This crosspiece shares the push of one hydraulic ram between two lift rods, one for each rear wheel of a field machine.

Datum: the upright 16 mm pin in the ram's fork, on the ram's axis. The fork is 27 mm wide inside, and its floor lies 21.5 mm ahead of the pin. The rods' eyes turn on bushes (18 mm outside, 12.2 mm bore) held by M12 bolts. The bushes seat 170.8 mm to either side, 10 mm behind the pin, and the rods' force acts 177 mm out.

Two guide sleeves, 40 mm in diameter, lie fore and aft against the underside, 130 mm to either side. They keep the crosspiece square when the wheels' loads differ.

The ram pushes with up to 19.6 kN. Mud and rain; 300 a year.

The load is a bend in one plane, so a thick plate lying flat does the work. It is cut from 25 mm S355, which enters the 27 mm fork even when rolled a little thick.

Half the ram's force at each end gives 9.8 kN × 177 mm = 1,740 N m in the middle. The plate is 60 mm deep there, less the 16 mm pin hole. The net section sees about 150 MPa, under half the yield.

The hole sits 10 mm ahead of the plate's centre line. That leaves 20 mm of plate ahead of the pin's axis, 1.5 mm short of the fork's floor.

Full depth runs out to 142 mm, 12 mm past the sleeves' centre lines, so the welds on both sides of each sleeve lie on full-depth plate. From there the plate tapers to 32 mm at the ends. Each end face is drilled and tapped M12, 23 mm deep, for its eye bolt.

CAD program (FreeCAD, mm):

```python
"""Lift beam. The origin is the middle of the plate, 10 mm behind the ram's pin; x points to the rear, z up."""

import FreeCAD as App
import Part
from FreeCAD import Vector

LEFT, RIGHT = -1, 1
SIDES = {LEFT: "left", RIGHT: "right"}
Y = Vector(0, 1, 0)
Z = Vector(0, 0, 1)

PITCH = {5: 0.8, 6: 1, 8: 1.25, 10: 1.5, 12: 1.75}
PIVOT_D = 16
LIFT_X = -40
EYE_Y = 171
BEAM_T = 25
RAM_PIN_X = LIFT_X - 10
SLIDE_Y = 130


def symmetric(half, z=0):
    """An outline from its upper half."""
    points = [Vector(u, v, z) for u, v in half + [(u, -v) for u, v in half[::-1]]]
    return Part.Face(Part.makePolygon(points + points[:1]))


def drill(shape, d, *points, way=-Z, depth=None):
    """Holes in the shape: from each point along way, or right through."""
    starts = [Vector(*p) - way * (0 if depth else 1000) for p in points]
    return shape.cut([Part.makeCylinder(d / 2, depth or 2000, start, way) for start in starts])


def tap(shape, d, depth, *points, way=-Z):
    """Blind threads, with the core hole running on."""
    shape = drill(shape, d, *points, way=way, depth=depth)
    return drill(shape, round(d - PITCH[d] + 0.01, 1), *points, way=way, depth=depth + 3 * PITCH[d])


BEAM_HALF = 30

half, full = EYE_Y - 0.2, SLIDE_Y + 12
profile = symmetric([(-BEAM_HALF, full), (-16, half), (16, half), (BEAM_HALF, full)], -BEAM_T / 2)
part = profile.extrude(Z * BEAM_T)
part = part.makeFillet(3, [e for e in part.Edges if e.BoundBox.ZLength > BEAM_T / 2])
part = drill(part, PIVOT_D, (RAM_PIN_X - LIFT_X, 0, 0))
for s in SIDES:
    part = tap(part, 12, 23, (0, s * half, 0), way=Y * -s)

result = part
Part.show(result)
```
